- Seals a sprung glass pane against the steel chamber of a benchtop vacuum drying oven, which must hold 150 Pa with the pump off.
- Seat: a flange round a 415 × 345 mm opening with R25 corners. It is 14 mm wide, 3 mm thick and flat within 0.5 mm. The chamber's wall covers the inner 3 mm of its back.
- The cabinet's face lies 3 mm behind the flange; stay in front of it.
- Pane: flat glass, bare over 455 × 386 mm. Springs press it on with 168 N. The vacuum adds 0.415 × 0.345 × 101,000 = 14.5 kN, and the pane can follow by 2.5 mm.
- Shelves 412 mm wide slide out through the opening.
- The seat reaches about 150 °C (estimate). It meets sample vapours and alcohol.
- Staff take it off by hand to clean it.
- 1,200 a year.

The ring has to seal twice: first under 168 N of spring force, then under 14.5 kN.

A soft lip does the first job. It stands 8.1 mm above the flange, 1.5 mm more than the bead, so it meets the glass all round even where the flange is 0.5 mm out of flat. It leans outward, so the outside air gets under it and presses it to the glass.

The bead, 6.6 mm high, carries the vacuum. I expect it to give about a fifth, 1.3 mm, which the pane's 2.5 mm covers; this is to be tested.

The ring wraps the flange's outer edge and hooks 5 mm behind it, so it needs no glue and peels off. The hook is 2.7 mm thick and stays 0.3 mm clear of the cabinet's face. The opening is 417 mm wide, which leaves the shelves 2.5 mm on each side.

Silicone stands the heat. Pressed in one piece, the ring has no joint to leak.

CAD program (build123d, mm):

```python
"""Door gasket. One-piece ring that grips the chamber's flange, clear of the shelves' way. The pane folds its soft lip, drawn free, and seats on the bead, which the vacuum squeezes by a fifth."""

import math
from build123d import *

CHAMBER_W = 415
CHAMBER_H = 345
CHAMBER_R = 25
WALL = 3
MOUTH_Y = -6
LIP_W = 14
GASKET_PAD, GASKET_BEAD, GASKET_WALL, GASKET_SETBACK = 2.5, 6.6, 2, 1
GASKET_LIP = GASKET_BEAD + 1.5


def chamber_outline(beyond):
    """The chamber's section, grown all round."""
    with BuildSketch() as outline:
        RectangleRounded(CHAMBER_W + 2 * beyond, CHAMBER_H + 2 * beyond, CHAMBER_R + beyond)
    return outline.sketch


outer, heel, root, lean = LIP_W + GASKET_WALL, MOUTH_Y + 0.3, 10, GASKET_LIP - GASKET_PAD
with BuildPart() as gasket:
    with BuildSketch(Plane.XZ.shift_origin((CHAMBER_W / 2, 0, 0))) as section:
        Polygon((GASKET_SETBACK, 0), (LIP_W, 0), (LIP_W, -WALL), (LIP_W - 5, -WALL), (LIP_W - 5, heel), (outer, heel), (outer, GASKET_PAD),
                (root + 2.8, GASKET_PAD), (root + lean + 1, GASKET_LIP - 0.8), (root + lean + 0.8, GASKET_LIP), (root + lean, GASKET_LIP), (root, GASKET_PAD),
                (root - 1.5, GASKET_PAD), (root - 2, GASKET_BEAD), (GASKET_SETBACK + 0.5, GASKET_BEAD), align=None)
        fillet(section.vertices().filter_by(lambda v: math.isclose(v.Y, GASKET_BEAD)), 2)
        fillet(section.vertices().filter_by(lambda v: math.isclose(v.Y, GASKET_PAD)), 0.5)
    sweep(path=chamber_outline(0).wire())

result = gasket.part
```
